Background: a 5 kg tube amplifier stands on a desk and is opened from below for repair. Up to 11 W of heat arises inside its wooden frame.

Requirements, in mm from the cover's centre, y to the rear:
1. Close a 182 × 282 opening, flush, on a ledge 2 deep and 11 wide.
2. Fix to the side walls with 2.5 thick wood screws at x = ±87, y = 0 and ±90.
3. Carry four rubber feet, each 22 across with an M3 bolt, at (±66, ±110).
4. Carry an M3 earth point at (-20, 120).
5. Bear the weight and an 80 N push from above, together up to 50 N on one foot.
6. Let cool air in, but no 12 mm test finger. Mains parts and the choke fill the space behind y = 45, so nothing may open there.
7. Suit 300 a year without dies.

Everything asked for here can be cut into one flat sheet, so the cover is laser-cut DC01 steel, 2 mm thick and powder coated. It needs no bends: the feet stand only 14 mm inside the side ledges, and 50 N at that distance is a small bending load.

At 181.4 × 281.4 mm, it drops into the frame with 0.3 mm of play at each edge.

Air enters through 33 slots of 36 × 3 mm, about 3,500 mm² in all. At 3 mm wide they stop any finger. They lie in three rows of eleven, and the rearmost ends at y = 43, in front of the mains parts. Between neighbouring slots 5 mm of steel remains, and at least 14 mm between rows, which keeps the sheet stiff.

The screw holes are 3.2 mm and the foot holes 3.4 mm. A 3 mm hole takes a self-clinching earth stud, which leaves the underside flush.

The model, in FreeCAD:

```python
"""Bottom cover."""

import FreeCAD as App
import Part
from FreeCAD import Vector

WIDTH = 200
DEPTH = 300
RIM = 9
FOOT_PITCH = (132, 220)
PLATE_T, PLAY = 2, 0.3
PLATE_W, PLATE_L, PLATE_R = WIDTH - 2 * (RIM + PLAY), DEPTH - 2 * (RIM + PLAY), 1
SCREW_INSET = 13
SCREW_HOLE = 3.2
COVER_SCREWS = (-90, 0, 90)
VENT_L, VENT_W, VENT_PITCH, VENT_COUNT, VENT_ROWS = 36, 3, 8, 11, ((0, -85), (0, -35), (0, 25))  # none under the mains parts
M3_HOLE = 3.4
STUD_D = 3
COVER_STUD_AT = (-20, 120)


def grid(dx, dy, x=0, y=0):
    return [(x + i * dx / 2, y + j * dy / 2) for j in (-1, 1) for i in (-1, 1)]


def side_screws(ys):
    return [(s * (WIDTH / 2 - SCREW_INSET), y) for s in (-1, 1) for y in ys]


def vent(x, y):
    r = VENT_W / 2
    h = VENT_L / 2 - r
    a, b = Vector(x + r, y - h, 0), Vector(x + r, y + h, 0)
    c, d = Vector(x - r, y + h, 0), Vector(x - r, y - h, 0)
    outline = Part.Wire([
        Part.LineSegment(a, b).toShape(),
        Part.Arc(b, Vector(x, y + h + r, 0), c).toShape(),
        Part.LineSegment(c, d).toShape(),
        Part.Arc(d, Vector(x, y - h - r, 0), a).toShape(),
    ])
    return Part.Face(outline).extrude(Vector(0, 0, PLATE_T))


FEET_AT = grid(*FOOT_PITCH)
COVER_HOLES = [(SCREW_HOLE, side_screws(COVER_SCREWS)), (M3_HOLE, FEET_AT), (STUD_D, [COVER_STUD_AT])]
VENTS_AT = [(x + (i - (VENT_COUNT - 1) / 2) * VENT_PITCH, y) for x, y in VENT_ROWS for i in range(VENT_COUNT)]

cover = Part.makeBox(PLATE_W, PLATE_L, PLATE_T, Vector(-PLATE_W / 2, -PLATE_L / 2, 0))
corners = [e for e in cover.Edges if e.BoundBox.ZLength > PLATE_T / 2]
cover = cover.makeFillet(PLATE_R, corners)

cutters = [
    Part.makeCylinder(d / 2, PLATE_T, Vector(x, y, 0))
    for d, places in COVER_HOLES
    for x, y in places
]
cutters += [vent(x, y) for x, y in VENTS_AT]

result = cover.cut(cutters)
Part.show(result)
```
